Here's the upright of a six-cup vacuum yoke for panes of up to 1,000 kg. Datum is its centre, z up.

A hub sleeve surrounds it from z −65 to 65, and two more sleeves, each 60 mm long, sit at z ±652 and carry the upper and lower cups. All three are 62 mm square inside. A vacuum manifold sits on the rear face at z −150; its two M4×10 screws are 56 mm apart, one above the other, and pass a 6 mm flange.

The worst case is a pane pressed against the building by one end. The controller stops that at 6,000 N m, which you should assume at the hub. Normal work is far gentler. The yoke is welded, then plated, and used outdoors; 60 a year.

The sleeves leave room for a 60 mm square tube, so only wall and steel are open. A 4 mm wall has a modulus of about 14,500 mm³, and 6,000 N m would bring it to 413 MPa, past the yield of S355. With 6 mm and 12 mm corners the modulus is 18,700 mm³ and the stress 321 MPa. That is within 355 with a tenth in hand, which I accept because the controller caps the load.

In normal work a pane lying flat puts about 3.3 kN on each row. At an end row that is roughly 2.1 kN m at the hub, or 110 MPa.

The tube is 1,400 mm long, so it stands 18 mm past each end sleeve and leaves an edge for the weld. Two M4 holes in the rear wall, at z −122 and −178, take the manifold. Its screws get 4 mm of thread.

Saw, drill and tap; the ends stay open for plating.

The part in CadQuery (millimetres):

```python
"""Spine."""

import cadquery as cq

SPINE_TUBE = 60
SPINE_WALL = 6
SPINE_R = 12
SPINE_HALF = 700
SIDES = (-1, 1)


def square_tube(size, length, wall, radius):
    bore = size - 2 * wall
    inner = cq.Workplane("XY").box(bore, bore, length).edges("|Z").fillet(radius - wall)
    return cq.Workplane("XY").box(size, size, length).edges("|Z").fillet(radius).cut(inner)


MANIFOLD_Z = -150

holes = (
    cq.Workplane("YZ", origin=(-SPINE_TUBE / 2, 0, MANIFOLD_Z))
    .pushPoints([(0, s * 28) for s in SIDES])
    .circle(4 / 2)
    .extrude(SPINE_WALL)
)
spine = square_tube(SPINE_TUBE, 2 * SPINE_HALF, SPINE_WALL, SPINE_R).cut(holes)

result = spine
```
